A gearbox's clamping hub has a 22 H7 bore, 34.5 mm deep, but the servo that customers fit has a plain 19 h6 shaft, which reaches to 1.5 mm from the bore's bottom. This part fills the space between them: it must let the shaft slide in by hand, pass the hub's squeeze on to it, and carry 6 N m, 18 at peak, at 3,000 rpm without slipping. Nothing may stand above the hub's top, and the yearly need is 300.

The hub can only close a little, so most of its squeeze must reach the shaft and not be spent on bending this ring. I leave the wall at 1.5 mm and cut one slit, 1.5 mm wide, along the whole length; the sleeve then closes like a spring.

It is turned from C45 tube, with a 19 H7 bore and an outside of 21.98 mm, which sits f7 in the hub. Both diameters are gauged before the slit is cut, since a slit ring no longer measures true. The length is 34 ± 0.1 mm, so the sleeve rests on the bottom and guides the shaft right to its end. The full depth of the bore would leave no room for tolerances: with the usual ±0.3 mm on both the sleeve's length and the bore's depth, a sleeve of 34.5 mm could stand up to 0.6 mm above the hub's top. This one is 34.1 mm at most, and so stays 0.1 mm below the top even in the shallowest bore, of 34.2 mm. Chamfers of 0.5 mm lead the sleeve into the hub and the shaft into the sleeve. Blackening keeps off rust and adds next to nothing to the fits.

CAD program (CadQuery, mm):

```python
"""Reducing sleeve. Stands on z = 0; takes the motor's 19 mm shaft."""

import cadquery as cq

LEAD_IN = 0.5
MOTOR_SHAFT = 19
HUB_TOP_Z = 121
HUB_BORE = 22
HUB_BORE_Z = 86.5
SLIT_W = 1.5
SLEEVE_SINK = 0.5  # below the hub's top, for the tolerances of both lengths

SLEEVE_L = HUB_TOP_Z - HUB_BORE_Z - SLEEVE_SINK  # plus or minus 0.1
SLEEVE_D = HUB_BORE - 0.02  # f7 in the hub's H7 bore

INNER = cq.selectors.RadiusNthSelector(0)
OUTER = cq.selectors.RadiusNthSelector(-1)

sleeve = (
    cq.Workplane("XY")
    .circle(SLEEVE_D / 2)
    .circle(MOTOR_SHAFT / 2)
    .extrude(SLEEVE_L)
    .faces("<Z").edges(INNER).chamfer(0.3)
    .faces("<Z").edges(OUTER).chamfer(LEAD_IN)
    .faces(">Z").edges(OUTER).chamfer(0.3)
    .faces(">Z").edges(INNER).chamfer(LEAD_IN)
)

slit = (
    cq.Workplane("XY")
    .box(HUB_BORE, SLIT_W, SLEEVE_L, centered=(False, True, False))
    .translate((-HUB_BORE, 0, 0))
)

result = sleeve.cut(slit)
```
